In the top of a jig grinder's column, a motor drives an upright countershaft by a V-belt on stepped pulleys. One part carries both. Datum: middle of the column's well; x right, y back, in mm.
- Well: x ±110, y ±118. Ledges carry the part only in front of y -96 and behind y 102; M8 threads at (±95, ±106).
- Motor, 7 kg, hangs below at (-35, 29): flat flange 140, four M8 on a 115 circle. Its pulley's 28 mm hub reaches down into the part.
- The motor must slide 13 toward the countershaft to change steps, and 4 away to tighten.
- Countershaft at (50, -50): housing below, three M6 on a 52 circle; its 35 mm bearing is open at the top and must be kept in. Pulley hub 28.
- Hose conduit M32 at (74, 30).
- Belt pull about 200 N, up to 67 above the part's underside.
- 120 a year.

All the interfaces lie in one plane, so a flat plate is enough. It is laser-cut from 6.35 mm mild steel S235, which puts every hole and slot in place in one cut, and painted. At 216 x 232 mm it drops into the well with 2 mm round it and rests on the front and rear ledges.

The shafts stand 116 mm apart. Five parallel slots point along that line: four 9 mm wide for the motor's screws, and one 32 mm wide for the pulley's hub. Each allows 17 mm of travel, 13 inward and 4 outward, so the motor slides without turning.

The countershaft's hole is 30 mm. It clears the 28 mm hub, yet covers the 35 mm bearing by 2.5 mm all round and so keeps it in its housing. A 33 mm hole takes the conduit.

Belt pull bends the plate most across the wide slot and the conduit's hole, where about 140 mm of width remain: 200 x 64 / 940 = 14 MPa.

The part in CadQuery (millimetres):

```python
"""Motor plate. The middle of the column's well lies at (0, 516), and the plate's underside at z 1850."""

import math
import cadquery as cq

MOTOR_WELL = (110, (398, 634))
MOTOR_AT, COUNTER_AT, PLATE_Z, PLATE_T = (-35, 545), (50, 466), 1850, 6.35
MOTOR_CIRCLE_D = 115
CONDUIT_D = 32
BELT_SLACK, BELT_TAKE_UP = 13, 4  # the motor slides in to shift the belt, and out to tighten it
BELT_HEADING = math.atan2(COUNTER_AT[1] - MOTOR_AT[1], COUNTER_AT[0] - MOTOR_AT[0])
HOSE_HOLE = (74, 546)
CLEARANCE = {6: 6.6, 8: 9}

(half, ys), travel = MOTOR_WELL, BELT_SLACK + BELT_TAKE_UP

plate = (
    cq.Workplane("XY", origin=(0, sum(ys) / 2, PLATE_Z))
    .rect(2 * (half - 2), ys[1] - ys[0] - 4)
    .extrude(PLATE_T)
    .edges("|Z")
    .fillet(12)
)

# the motor slides in its slots to tighten the belt
ux, uy = math.cos(BELT_HEADING), math.sin(BELT_HEADING)
shift = travel / 2 - BELT_TAKE_UP
r = MOTOR_CIRCLE_D / 2
slots = (
    cq.Workplane(
        cq.Plane(
            origin=(MOTOR_AT[0] + shift * ux, MOTOR_AT[1] + shift * uy, PLATE_Z),
            xDir=(ux, uy, 0),
            normal=(0, 0, 1),
        )
    )
    .slot2D(travel + 32, 32)
    .pushPoints([(r, 0), (0, r), (-r, 0), (0, -r)])
    .slot2D(travel + CLEARANCE[8], CLEARANCE[8])
    .extrude(PLATE_T)
)

counter_holes = (
    cq.Workplane("XY", origin=(*COUNTER_AT, PLATE_Z))
    .circle(30 / 2)
    .polarArray(26, 45, 360, 3)
    .circle(CLEARANCE[6] / 2)
    .extrude(PLATE_T)
)

plate_holes = (
    cq.Workplane("XY", origin=(0, 0, PLATE_Z))
    .pushPoints([HOSE_HOLE])
    .circle((CONDUIT_D + 1) / 2)
    .extrude(PLATE_T)
    .pushPoints([(x, y) for x in (-95, 95) for y in (410, 622)])
    .circle(CLEARANCE[8] / 2)
    .extrude(PLATE_T)
)

result = plate.cut(slots).cut(counter_holes).cut(plate_holes)
```
